For straight running, a glass lifter's steering is locked by a 16 mm round bar dropped through the steering arm into a holed disc below. The guide hangs from the arm and supports the bar across the gap.

Measured from the disc's top face, on the bar's axis:
- The arm's underside is 80 mm up.
- The disc is 8 mm thick and turns relative to the arm, so it must not be touched.
- A round cover on the steering axis comes within 25 mm of the bar's axis.
- The arm ends 20 mm beyond the bar's axis.

If the machine drives one rear wheel against a sill with the bar in, the disc pushes the bar sideways with 13 kN, at the middle of its thickness. The operator lifts and drops the bar by hand, often with grit on it. 150 a year.

The bar alone would bend across 80 mm, so the guide must be the beam. It is a piece of 36 mm S355 round, sawn to 78 mm, drilled through at 17 mm and welded under the arm. That leaves 2 mm above the disc.

The lever runs from the disc's middle to the arm: 84 mm. The moment is 13 kN × 84 mm = 1.09 kN m. A tube of 36 mm outside and 17 mm bore has 4.35 cm³, which gives 250 MPa. At 30 mm outside it would be about 460 MPa and would yield. At 36 mm it still clears the cover by 7 mm and stays within the arm's end.

The weld carries the same moment. It must be a fillet of 5 mm throat, with 7 mm legs, laid before the cover goes on. All round, that gives 215 MPa on the throat. At the front the arm leaves only 2 mm for it; with no weld counted there it is about 230 MPa, and a fillet in S355 is good for about 240 MPa.

The 17 mm bore leaves 1 mm of play round the bar, so it drops freely with dirt on it. Nothing else needs machining.

CAD program (CadQuery, mm):

```python
"""Lock guide. Backs the steering lock down to the disc, also when the drive pushes one rear wheel against a sill.

Z = 0 is the guide's lower end, 2 above the disc's top face; DISC_Z (the disc's underside) and ARM_Z are heights above the floor.
"""

import cadquery as cq

PEG_D = 16
DISC_Z = 712
DISC_T = 8
ARM_Z = 800

GUIDE_D = 36
POST_FOOT = DISC_Z + DISC_T + 2
wall = (GUIDE_D - PEG_D - 1) / 2
length = ARM_Z - POST_FOOT

result = (
    cq.Workplane("XY")
    .circle(GUIDE_D / 2)
    .circle(GUIDE_D / 2 - wall)
    .extrude(length)
)
```
